The crankcase ties motor, crank and pump head of a small diaphragm pump together, against a rod force of 240 N at 2,700 rpm (datum: the shaft's axis where the chamber's upright axis crosses it). Above it, a 45 mm square plate seats at height 34 with four M3 screws on a 35 mm square and 2.3 mm pegs at x = ±21, 12.5 mm behind the axis, and clamps a rubber diaphragm of 37 mm working diameter with a 1.2 mm web and a bead of 39.2 to 42.4 mm, 3 mm high, to be squeezed by a fifth; the motor's face lies 23 mm behind the axis, with a 24 mm spigot and four M4 screws on a 28 mm square; the case roof's underside is at height 35, with M4 screws at x = ±26.5, 29 mm behind. The crank sweeps a radius of 19 mm and goes in from the front, under a lid with M3 screws on 51 × 40 mm. The motor runs on 230 V, so the metal must be earthed: an M4 earth screw goes into the front at x = 14, 30.5 mm below the axis. We need 5,000 a year.

One rigid piece should hold the chamber to the shaft, so that the gas force never passes through the case. At this volume that is an A380 die casting with 3 mm walls, open to the front for the crank. Deck, groove and motor seat are machined, because they set the gap above the diaphragm and the squeeze on its bead.

- **Deck:** 5 mm thick, which gives the M3 screws about 5 mm of thread. The bead's groove is 39 to 44 mm across and 2.4 mm deep: 20% squeeze, with room for the rubber to spread.
- **Lip:** it lies 1.2 mm below the deck to take the web, and is rounded to 1 mm because the web bends over it.
- **Hanging:** two rails bear under the roof and run on behind the body as lugs for the M4 screws.
- **Vent:** a 3 mm hole in the side lets the air under the diaphragm breathe.

The model, in CadQuery:

```python
"""Crankcase. The origin is the brief's datum; y points up, z forward along the shaft."""

import cadquery as cq

PLAY = 0.3
M4_CLEAR = 4.5
TOP = 106
ROOF_T = 3
HANGER_X, HANGER_Y = 26.5, -5.5
AXIS_Z = 68
HEAD_Y = -34.5
DECK = 102
LEDGE_W = 45
DECK_PEGS = [(-21, 12.5), (21, 12.5)]
PEG_L, DECK_PEG_HOLE = 2.5, 2.5
BOLT_PITCH = 35
CHAMBER_D = 37
GROOVE = (39, 44, 2.4)
WEB_T = 1.2
LIP_R = 1
CASE_L, CASE_W, CASE_WALL, CASE_BACK, CASE_FLOOR, CASE_CEILING = 46, 43, 3, 4, -22.5, 29
CASE_DRAFT, CORE_DRAFT, STOCK = 0.8, 1.3, 1.1
RAIL, HANGER, RAIL_L, CHANNEL_W = (10.4, 8), (8.8, 6.5), 58, LEDGE_W + 2 * PLAY
LID_SCREWS = (51, 40)
EARTH_BOSS, BOSS_L, BOSS_TAP, VENT_D = (14, -30.5), 14, 9, 3
SPIGOT_D = 24
MOTOR_SEAT = 40
MOTOR_PITCH = 28
DECK_Y, RAIL_Y = DECK - AXIS_Z, TOP - ROOF_T - AXIS_Z
HANGERS = [(side * HANGER_X, HANGER_Y) for side in (-1, 1)]
LID_HOLES = [(x * LID_SCREWS[0] / 2, y * LID_SCREWS[1] / 2) for x in (-1, 1) for y in (-1, 1)]


def downward(z):
    """A sketch plane at z that looks down the z axis, to the rear; y stays, x is mirrored."""
    return cq.Workplane(cq.Plane(origin=(0, 0, z), xDir=(-1, 0, 0), normal=(0, 0, -1)))


def chamber_core():
    """The opening under the diaphragm as cast."""
    return cq.Workplane(
        obj=cq.Solid.makeCone(
            CHAMBER_D / 2 - 0.9,
            CHAMBER_D / 2 - 0.1,
            12,
            pnt=cq.Vector(0, CASE_CEILING - 2, 0),
            dir=cq.Vector(0, 1, 0),
        )
    )


def crankcase_room():
    section = (
        cq.Sketch()
        .push([(0, (CASE_FLOOR + CASE_CEILING) / 2)])
        .rect(CASE_W, CASE_CEILING - CASE_FLOOR)
        .reset()
        .vertices()
        .fillet(3)
    )
    return (
        downward(CASE_L / 2)
        .placeSketch(section)
        .extrude(CASE_L - CASE_BACK, taper=CORE_DRAFT)
        .faces("<Z")
        .edges()
        .fillet(1)
    )


def crankcase_casting():
    side, floor, rail, top = CASE_W / 2 + CASE_WALL, CASE_FLOOR - CASE_WALL, HANGER_X + RAIL[0] / 2, RAIL_Y + STOCK
    half = [
        (side, floor),
        (side, top - RAIL[1]),
        (rail, top - RAIL[1]),
        (rail, top),
        (CHANNEL_W / 2, top),
        (CHANNEL_W / 2 - 3, DECK_Y + STOCK),
    ]
    # two rails bear under the case roof
    section = (
        cq.Sketch()
        .polygon([*half, *((-x, y) for x, y in reversed(half)), half[0]])
        .vertices("not <Y")
        .fillet(1.5)
        .reset()
        .vertices("<Y")
        .fillet(5)
    )
    # and end in the hanging lugs
    lugs = (
        cq.Sketch()
        .push([(x, RAIL_Y + 0.4 - HANGER[1] / 2) for x, _ in HANGERS])
        .rect(*HANGER)
        .reset()
        .vertices()
        .fillet(1.2)
    )
    front = downward(CASE_L / 2)
    lid_bosses = front.pushPoints(LID_HOLES).circle(3.5).extrude(BOSS_L, taper=2)
    earth_boss = (
        front.pushPoints([(-EARTH_BOSS[0], EARTH_BOSS[1] + 2)])
        .slot2D(4 + 8, 8, 90)
        .extrude(BOSS_L, taper=2)
    )
    # stock on the motor's seat and in its bore
    seat = cq.Workplane("XY", origin=(0, 0, -CASE_L / 2 - 0.5)).rect(MOTOR_SEAT, MOTOR_SEAT).extrude(0.5)
    bore = cq.Workplane(
        obj=cq.Solid.makeCone(
            SPIGOT_D / 2 - 0.45,
            SPIGOT_D / 2 - 0.25,
            CASE_BACK + 0.5,
            pnt=cq.Vector(0, 0, -CASE_L / 2 - 0.5),
            dir=cq.Vector(0, 0, 1),
        )
    )
    return (
        downward(CASE_L / 2)
        .placeSketch(section)
        .extrude(CASE_L, taper=CASE_DRAFT)
        .union(downward(-CASE_L / 2).placeSketch(lugs).extrude(RAIL_L - CASE_L, taper=CASE_DRAFT))
        .union(lid_bosses)
        .union(earth_boss)
        .cut(crankcase_room())
        .union(seat)
        .cut(bore)
        .cut(chamber_core())
    )


deck = cq.Workplane("ZX", origin=(0, DECK_Y, 0))
rails = cq.Workplane("ZX", origin=(0, RAIL_Y, 0))

case = (
    crankcase_casting()
    .cut(rails.rect(4 * RAIL_L, 4 * RAIL_L).extrude(5))
    .cut(deck.rect(2 * RAIL_L, CHANNEL_W).extrude(5))
    .cut(deck.circle(CHAMBER_D / 2).extrude(-7))
    .cut(deck.circle(GROOVE[1] / 2).extrude(-WEB_T))
    .cut(deck.rarray(BOLT_PITCH, BOLT_PITCH, 2, 2).circle(1.5).extrude(-7))
    .cut(deck.pushPoints([(-y, x) for x, y in DECK_PEGS]).circle(DECK_PEG_HOLE / 2).extrude(-(PEG_L + 0.5)))
)

# the web bends over this edge
case = (
    case.edges("%CIRCLE")
    .filter(lambda e: abs(e.radius() - CHAMBER_D / 2) < 0.01 and abs(e.Center().y - (DECK_Y - WEB_T)) < 0.01)
    .fillet(LIP_R)
)

# the groove for the diaphragm's bead
case = case.cut(deck.circle(GROOVE[1] / 2).circle(GROOVE[0] / 2).extrude(-GROOVE[2]))

case = (
    case.cut(rails.pushPoints([(HEAD_Y - y, x) for x, y in HANGERS]).circle(2).extrude(-8))
    .cut(cq.Workplane("XY", origin=(0, 0, -CASE_L / 2)).rect(MOTOR_SEAT, MOTOR_SEAT).extrude(-1))
    .cut(cq.Workplane("XY").circle(SPIGOT_D / 2).extrude(CASE_L, both=True))
    .cut(cq.Workplane("XY").rarray(MOTOR_PITCH, MOTOR_PITCH, 2, 2).circle(M4_CLEAR / 2).extrude(CASE_L, both=True))
)

front = cq.Workplane("XY", origin=(0, 0, CASE_L / 2))
for places, d, core in ((LID_HOLES, 3, 2.5), ([EARTH_BOSS], 4, 3.3)):
    case = case.cut(front.pushPoints(places).circle(d / 2).extrude(-BOSS_TAP))
    case = case.cut(front.pushPoints(places).circle(core / 2).extrude(-(BOSS_TAP + 2)))

# the vent lies in the side, so that nothing drips on the leads
case = case.cut(cq.Workplane("YZ").circle(VENT_D / 2).extrude(-CASE_W))

result = case
```
